Holds one left-hand gearmotor, with its wheel, on the side of a hull. 24 a year.

- Datum: wheel axle; x rearward, z up, y outward from the hull's centreline.
- Hull side: y 133.5 from z 11.5 to 72.5, then 45° out to y 149.5 at z 88.5, and straight up.
- Gearbox face at x 48.5, with M6 threads at y 193.5 and 231, z -29.5, 24.5 and 78.5.
- A 13 mm lever hub and a 15 mm plug face rearward at y 173.5, z -8 and 57.5.
- Motor: 72 mm diameter, upright at x -20.6, y 203. The gearbox top is at z 89, with screw heads up to z 93. With its wheel and lever off, the unit leaves by moving 20 mm forward, then outward.
- A welded brace below runs from y 126, z 11.5 to y 149, z -38.5, then level.
- Tyre's inner face: y 245.
- Load: 1,032 N upward at y 298, x 0; wheel torque 45 N m. Mud and rain.

The wheel load makes 1,032 × 164.5 = 170 N m at the hull. An upright 5 mm plate takes it on edge: its 77 mm section there sees 34 MPa, against about 90 MPa for 5052 softened by welding.

The load also acts 51 mm in front of the plate's middle, and driving forward adds the wheel torque: 53 + 45 = 98 N m. A flat plate would see about 152 MPa in torsion, too much for that metal. I bend the top forward into a flange, welded to the hull's rib, and let the lower edge meet the brace.

The flange lies 8 mm above the gearbox, 4 mm above its screw heads, and clears the motor by 2.5 mm. It is open to the front, and its outer part stops at x 8, so the motor can come out sideways after its 20 mm forward.

The outer edge at y 238 stays 7 mm from the tyre. Screw holes are 6.6 mm; two 22 mm holes clear lever and plug. The blank is laser-cut, bent once and tumbled.

The part in CadQuery (millimetres):

```python
"""Left end bracket. It is drawn right-handed and mirrored at the end, so outward is -y in the result."""

import math
import cadquery as cq

TYRE_R = 152.5
AXLE_DROP = 9  # the middle pair sits lower, so the end tyres scrub lightly in a pivot turn
AXLE_Z = TYRE_R + AXLE_DROP
PLATE, PLATE_R = 5, 6.5
HULL_BOTTOM, HULL_TOP = 173, 408
HULL_Y = 133.5  # outer face of a side wall
RIB_OUT, RIB_FLAT = 16, 79  # the rib has flanks at 45 degrees
HULL_Z = (HULL_BOTTOM + HULL_TOP) / 2
RIB_Y = HULL_Y + RIB_OUT
M6_CLEAR = 6.6
MOUNT_X = 48.5
MOUNT_YS, MOUNT_ZS = (193.5, 231), (-29.5, 24.5, 78.5)  # the gearmotor's six M6 holes
LEVER_Y, LEVER_Z, PLUG_Z, ACCESS_D = 173.5, -8, 57.5, 22
BRACKET_FOOT, BRACKET_TOP, BRACKET_Y = -38.5, 102, 238
FLANGE_BACK, FLANGE_HORN, FLANGE_GAP = -56, 8, 2.5
GUSSET_TOP_Y = 126
GUSSET_KNEE_Y = 149
SPUR_M = 1.25
PINION_TEETH = 12
GEAR_TEETH = 48
WORM_M = 1.18
WORM_TEETH = 40
WORM_D = 13.5
LAY_ANGLE = 75
LAY_X = SPUR_M * (PINION_TEETH + GEAR_TEETH) / 2 * math.cos(math.radians(LAY_ANGLE))
MOTOR_X, MOTOR_Y = LAY_X - (WORM_M * WORM_TEETH + WORM_D) / 2, 203
MOTOR_D = 72

floor = HULL_BOTTOM - AXLE_Z
# Height above the axle at which the rib's outer face ends.
rib = HULL_Z - AXLE_Z - RIB_FLAT / 2 - PLATE / 2 * math.tan(math.radians(22.5))

# up the gearbox's face, then forward over it
part = (
    cq.Workplane("XZ", origin=(0, BRACKET_Y, 0))
    .moveTo(MOUNT_X, BRACKET_FOOT)
    .lineTo(MOUNT_X + PLATE, BRACKET_FOOT)
    .lineTo(MOUNT_X + PLATE, BRACKET_TOP - PLATE - PLATE_R)
    .tangentArcPoint((-PLATE - PLATE_R, PLATE + PLATE_R))
    .lineTo(FLANGE_BACK, BRACKET_TOP)
    .lineTo(FLANGE_BACK, BRACKET_TOP - PLATE)
    .lineTo(MOUNT_X - PLATE_R, BRACKET_TOP - PLATE)
    .tangentArcPoint((PLATE_R, -PLATE_R))
    .close()
    .extrude(BRACKET_Y - GUSSET_TOP_Y)
)

hull_side = (  # follows the gusset, the lower wall and the rib
    cq.Workplane("YZ")
    .polyline([
        (GUSSET_KNEE_Y, BRACKET_FOOT), (GUSSET_TOP_Y, floor), (HULL_Y, floor), (HULL_Y, rib - RIB_OUT),
        (RIB_Y, rib), (RIB_Y, BRACKET_TOP), (0, BRACKET_TOP), (0, BRACKET_FOOT),
    ])
    .close()
    .extrude(BRACKET_TOP, both=True)
    .edges(cq.selectors.NearestToPointSelector((0, HULL_Y, rib - RIB_OUT)))
    .fillet(PLATE_R)
)
mount_holes = (
    cq.Workplane("YZ")
    .pushPoints([(y, z) for y in MOUNT_YS for z in MOUNT_ZS])
    .circle(M6_CLEAR / 2)
    .extrude(BRACKET_TOP)
)
access_holes = (
    cq.Workplane("YZ")
    .pushPoints([(LEVER_Y, LEVER_Z), (LEVER_Y, PLUG_Z)])
    .circle(ACCESS_D / 2)
    .extrude(BRACKET_TOP)
)
part = part.cut(hull_side).cut(mount_holes).cut(access_holes)

# the flange is open to the front and hugs the motor
motor_slot = (
    cq.Workplane("XY", origin=(0, 0, BRACKET_TOP))
    .center(MOTOR_X - MOTOR_D / 2, MOTOR_Y)
    .slot2D(2 * MOTOR_D + 2 * FLANGE_GAP, MOTOR_D + 2 * FLANGE_GAP)
    .extrude(-PLATE)
)
front_opening = (
    cq.Workplane("XY", origin=(0, 0, BRACKET_TOP))
    .center(FLANGE_HORN - MOTOR_D / 2, MOTOR_Y + MOTOR_D / 2)
    .rect(MOTOR_D, MOTOR_D)
    .extrude(-PLATE)
)
part = part.cut(motor_slot).cut(front_opening)

result = part.mirror("XZ")
```
